A drone's camera looks out through a clear dome and turns on two small motors whose axes cross at the dome's centre, which is the datum here. This piece joins them. The upper motor's turning face looks down from 32 above the datum, and the second motor's back face stands upright 35 to the side.

Both faces have two M3 threads 16 apart, in line fore and aft across the axis, and a 7 mm hollow shaft for leads. The second motor is 32 across and carries the camera; together they weigh 0.11 kg. All of it turns without end inside the dome, whose inner radius is 48.8. The parachute's opening gives 23 g from any side. One per aircraft, 300 a year.

Two faces at right angles ask for an angle bracket. I laser-cut it from 2 mm 5052-H32 and bend it once, at an inside radius of 2.

The level leg lies under the upper motor and the upright leg outside the second one, so the bracket fills 30 to 32 in height and 35 to 37 to the side. It is 28 wide. The upright leg ends 13 below the datum, past its screws, and the level leg reaches 14 beyond the upper axis. The furthest lower corner is about 42 from the datum, 7 inside the dome.

Each leg has a 7 mm hole on the motor's axis for the leads and a 3.4 hole at 8 to either side.

At 23 g the camera and its motor pull with 25 N, 31 below the level leg: 0.78 N m. The weakest section runs through that leg's three holes, where 14.2 of width remain. There it sees 82 MPa, against a yield near 190.

The part in OpenSCAD (millimetres):

```openscad
// Camera arm. An angle with two screws and a hole for the leads in each leg.

$fn = 96;

GIMBAL_T = 2;
MOTOR_HOLES = 16;
TILT_X = [19, 35];
PAN_Z = [32, 59];

ARM_W = 28;
ARM_SECTION = [
    [-14, PAN_Z[0] - GIMBAL_T / 2],
    [TILT_X[1] + GIMBAL_T / 2, PAN_Z[0] - GIMBAL_T / 2],
    [TILT_X[1] + GIMBAL_T / 2, -13]
];
MOTOR_PAIR = [MOTOR_HOLES / 2, -MOTOR_HOLES / 2];

function arc(c, r, from, to, n = $fn / 4) =
    [for (i = [0:n]) let (a = from + (to - from) * i / n) c + r * [cos(a), sin(a)]];

// The section of a strip t thick, from the corners of its middle line,
// along x and then down, with a bend of inside radius r.
module bent_strip(corners, t, r) {
    bend = corners[1] - (r + t / 2) * [1, 1];
    polygon(concat(
        [corners[0] + [0, t / 2]],
        arc(bend, r + t, 90, 0),
        [corners[2] + [t / 2, 0], corners[2] - [t / 2, 0]],
        arc(bend, r, 0, 90),
        [corners[0] - [0, t / 2]]
    ));
}

// A hole through the leg, centred on its middle plane.
module bore(d) {
    cylinder(d = d, h = 2 * GIMBAL_T, center = true);
}

module leg_holes() {
    bore(7);
    for (y = MOTOR_PAIR)
        translate([0, y, 0]) bore(3.4);
}

difference() {
    rotate([90, 0, 0])
        linear_extrude(height = ARM_W, center = true)
            bent_strip(ARM_SECTION, GIMBAL_T, GIMBAL_T);

    translate([0, 0, ARM_SECTION[0][1]]) leg_holes();
    translate([ARM_SECTION[2][0], 0, 0]) rotate([0, 90, 0]) leg_holes();
}
```
